Design the driven pulley on the hollow input of a robot's base reducer. Datum: the end face of that input, with depth counting away from the reducer.

1. The input ends in a boss 40 mm across, which stands 5.5 mm out of the reducer's case, with six M3 threads on a 33 mm circle.
2. An HTD 5M belt, 9 mm wide, runs at depths 1.4 to 10.4 mm. The motor's pulley has 25 teeth, and a flange on the side away from the reducer.
3. This pulley turns 1.6 times slower than the motor, at up to 3,550 rpm, with up to 2 N m.
4. A tube, 19 mm across, passes through the middle. It turns slowly with the arm and must not be touched.
5. A fixed wall, open toward the motor, surrounds the pulley at radius 34.3 mm. A plate lies at depth 18 mm.
6. The belt is fitted from the plate's side.

Yearly need: 1,500. It runs dry, in a closed casting.

Ratio and belt give 40 teeth and a tip diameter of 62.52 mm. At 2 N m the belt pulls with only 63 N, so aluminium 6061 is ample and keeps the spinning mass low. The blank is turned, the teeth are grooved on the mill, and the piece is anodised against wear.

A 2 mm deep recess fits over the 40 mm boss and centres the pulley. Six screws through 3.4 mm holes then only have to clamp it. The bore is 25 mm, which leaves 3 mm all round the tube.

There is one flange, 66 mm across, on the reducer's side. The motor pulley has its flange on the other side, so the belt is held both ways and can still be pushed on from the open end. The flange clears the wall by 1.3 mm. The toothed face is 10.5 mm long for the 9 mm belt. Screw heads of 3 mm end at depth 14.5 mm, clear of the plate.

CAD program (CadQuery, mm):

```python
"""J1 pulley. z = 0 is the reducer's flange seat; the input's end face lies at z = -33, and depth counts from there toward -z."""

from math import cos, pi, radians, sin, sqrt
import cadquery as cq

CLEAR = {2: 2.4, 2.5: 2.9, 3: 3.4, 4: 4.5, 5: 5.5, 6: 6.6, 8: 9, 10: 12}
PILOT = 2
EDGE = 0.3


def polar(r, angle):
    return r * cos(radians(angle)), r * sin(radians(angle))


# the reducer's input
in_z, in_d, in_pcd, in_m, bore = -33, 40, 33, 3, 25

# the belt, and the groove of its pulleys
teeth, width = 40, 9
pitch, cord_line, depth, root_r, tip_r, flank_angle = 5, 0.57, 2.16, 1.56, 0.48, 14

pitch_radius = teeth * pitch / 2 / pi
tip_d = round(2 * (pitch_radius - cord_line), 2)
face = (in_z - width - 2.5, in_z - 1)


def turned():
    """The blank, with every projecting corner chamfered."""
    tip, flange, inner, seat = tip_d / 2, round(tip_d + 3) / 2, bore / 2, in_d / 2
    top = in_z + PILOT
    outside = [
        (tip - EDGE, face[0]),
        (tip, face[0] + EDGE),
        (tip, face[1]),
        (flange - EDGE, face[1]),
        (flange, face[1] + EDGE),
        (flange, top - EDGE),
        (flange - EDGE, top),
    ]
    inside = [
        (inner + EDGE, face[0]),
        (inner, face[0] + EDGE),
        (inner, in_z - EDGE),
        (inner + EDGE, in_z),
        (seat, in_z),
        (seat, top - EDGE),
        (seat + EDGE, top),
    ]
    return cq.Workplane("XZ").polyline(outside + inside[::-1]).close().revolve(360, (0, 0, 0), (0, 1, 0))


def groove_side():
    """One side of a groove on the x axis: its root, both ends of its flank, and where it meets the rim, with a point midway along each arc."""
    rim = tip_d / 2
    root = cq.Vector(rim - depth + root_r, 0)
    flank, across = cq.Vector(*polar(1, flank_angle)), cq.Vector(*polar(1, flank_angle + 90))
    start = root + across * (root_r + tip_r)
    tip = start + flank * (sqrt(start.dot(flank) ** 2 - start.Length**2 + (rim - tip_r) ** 2) - start.dot(flank))
    spots = [
        root - cq.Vector(root_r, 0),
        root + (across - cq.Vector(1, 0)).normalized() * root_r,
        root + across * root_r,
        tip - across * tip_r,
        tip + (tip.normalized() - across).normalized() * tip_r,
        tip.normalized() * rim,
    ]
    return [(v.x, v.y) for v in spots]


holes = (
    cq.Workplane("XY", origin=(0, 0, face[0]))
    .polarArray(in_pcd / 2, 0, 360, 6)
    .circle(CLEAR[in_m] / 2)
    .extrude(width + 3)
)

root, root_mid, low, high, tip_mid, rim = groove_side()
groove = (
    cq.Workplane("XY", origin=(0, 0, face[0]))
    .moveTo(*root)
    .threePointArc(root_mid, low)
    .lineTo(*high)
    .threePointArc(tip_mid, rim)
    .lineTo(rim[0] + 1, rim[1])
    .lineTo(rim[0] + 1, 0)
    .mirrorX()
    .extrude(face[1] - face[0])
)
grooves = cq.Workplane("XY").polarArray(0, 0, 360, teeth).eachpoint(lambda loc: groove.val().moved(loc))

result = turned().cut(holes).cut(grooves)
```
